Closes the battery bay under a robotic mower and holds the pack up. Datum: centre of the bay's rim, z 0, z up into the bay, x along its short side.

The bay is 77 × 157 mm inside and 83 × 163 outside. Four bosses for 3.5 mm screws end at the rim, at x ±28, y ±85. The pack, 72 × 152 mm and 0.57 kg, must rest at z 4; a foam pad above it pushes down with 60 N. A foam gasket 3 mm thick lies on the rim and should be squeezed to 2 mm all round; that takes about 60 N more.

Outside the bay's long walls there is 7 mm of room, up to z 30. The ground is at z −27; stay 18 mm clear of it, screw heads included. Splashed from below, hosed, scraped by grass. The owner opens it to change the pack. 20,000 a year.

The screws are 170 mm apart along the long sides, so the hatch's stiffness decides whether the gasket seals. A 3 mm plate with the ribs that the pack needs would sag about 0.9 mm halfway, nearly all of the 1 mm squeeze. A flange 2 mm thick and 18 mm high along each long edge cuts that to about 0.2 mm. It stands outside the bay's wall with about 0.5 mm between, where there is room, and water runs out at its open ends.

The plate is 88 × 182 mm, with its inner face at z −2. Small bosses, 2 mm high at the screws, meet the bay's bosses and set the gasket's squeeze, however hard the owner tightens. A ribbed frame 6 mm high carries the pack at z 4.

The outer face lies 22 mm above the ground and the screw heads 19 mm; the face's edge is chamfered. Glass-filled polypropylene is stiff, cheap and doesn't swell in the wet. All ribs point one way, so a two-plate mould does.

The model, in build123d:

```python
"""Battery hatch. Its inner face is z = 0."""

import math
from build123d import *

DRAFT = 1.0
LEAST_DRAFT = 0.6
BAY_X, BAY_LENGTH, BAY_WIDTH = -20, 76, 156  # battery bay
HATCH_RIBS = 6
HATCH_SIZE, HATCH_R, HATCH_FLANGE = (BAY_LENGTH + 12, BAY_WIDTH + 26), 10, (2, 18)  # the flanges' wall and height
CLEAR_35 = 4


def both(points):
    """Places on the left, and their twins on the right."""
    return [(p[0], side * p[1], *p[2:]) for p in points for side in ((1, -1) if p[1] else (1,))]


HATCH_SCREWS = both([(BAY_X + x, BAY_WIDTH / 2 + 7) for x in (-28, 28)])
ON_Z = (Align.CENTER, Align.CENTER, Align.MIN)


def slope(height, draft=DRAFT):
    return abs(height) * math.tan(math.radians(draft))


def posts(places, d, z0, z1, draft=DRAFT, mode=Mode.ADD):
    """Round posts or holes, d across at z0, that widen by the draft toward z1."""
    radii = [d / 2, d / 2 + slope(z1 - z0, draft)][:: 1 if z1 > z0 else -1]
    with Locations(*[(p[0], p[1], min(z0, z1)) for p in places]):
        if draft:
            Cone(*radii, abs(z1 - z0), align=ON_Z, mode=mode)
        else:
            Cylinder(d / 2, abs(z1 - z0), align=ON_Z, mode=mode)


def holes(places, d, z0, z1, draft=0.0):
    posts(places, d, z0, z1, draft, Mode.SUBTRACT)


def drafted(outline, z0, z1, draft=DRAFT, mode=Mode.ADD):
    """Each face of an outline at z0, widening by the draft toward z1 (narrowing, if the draft is negative)."""
    way, solids = (0, 0, z1 - z0), []
    for face in outline.faces():
        prism = Solid.extrude(face.moved(Pos(0, 0, z0)), way)
        sides = [f for f in prism.faces() if abs(f.normal_at().Z) < 0.5]
        solids.append(prism.draft(sides, Plane((0, 0, z0), z_dir=way), -draft) if draft else prism)
    add(solids, mode=mode)


def rectangles(places, length, width, r=0.0, angle=0.0):
    with BuildSketch() as s:
        with Locations(*[p[:2] for p in places]):
            RectangleRounded(length, width, r, angle) if r else Rectangle(length, width, angle)
    return s.sketch


screws = [(x - BAY_X, y) for x, y in HATCH_SCREWS]
(length, width), (wall, height) = HATCH_SIZE, HATCH_FLANGE
with BuildPart() as p:
    with BuildSketch():
        RectangleRounded(length, width, HATCH_R)
    extrude(amount=-3)
    chamfer(p.edges().group_by(Axis.Z)[0], 1)
    posts(screws, 6.8, 2, 0, 0)
    # Two flanges beside the bay keep the long edges flat on the gasket; water runs out at their ends
    drafted(rectangles([(side * (length - wall) / 2, 0) for side in (1, -1)], wall, width - 2 * HATCH_R), 0, height, -LEAST_DRAFT)
    with BuildPart():  # the battery lies on this frame
        drafted(rectangles([(0, 0)], BAY_LENGTH - 2, BAY_WIDTH - 2, 3), 0, HATCH_RIBS, -DRAFT)
        drafted(rectangles([(14.3 * k, 0) for k in range(-2, 3)], 11.9, BAY_WIDTH - 7, 1), 0, HATCH_RIBS, DRAFT, Mode.SUBTRACT)
    holes(screws, CLEAR_35, -3, 2)

result = p.part
```
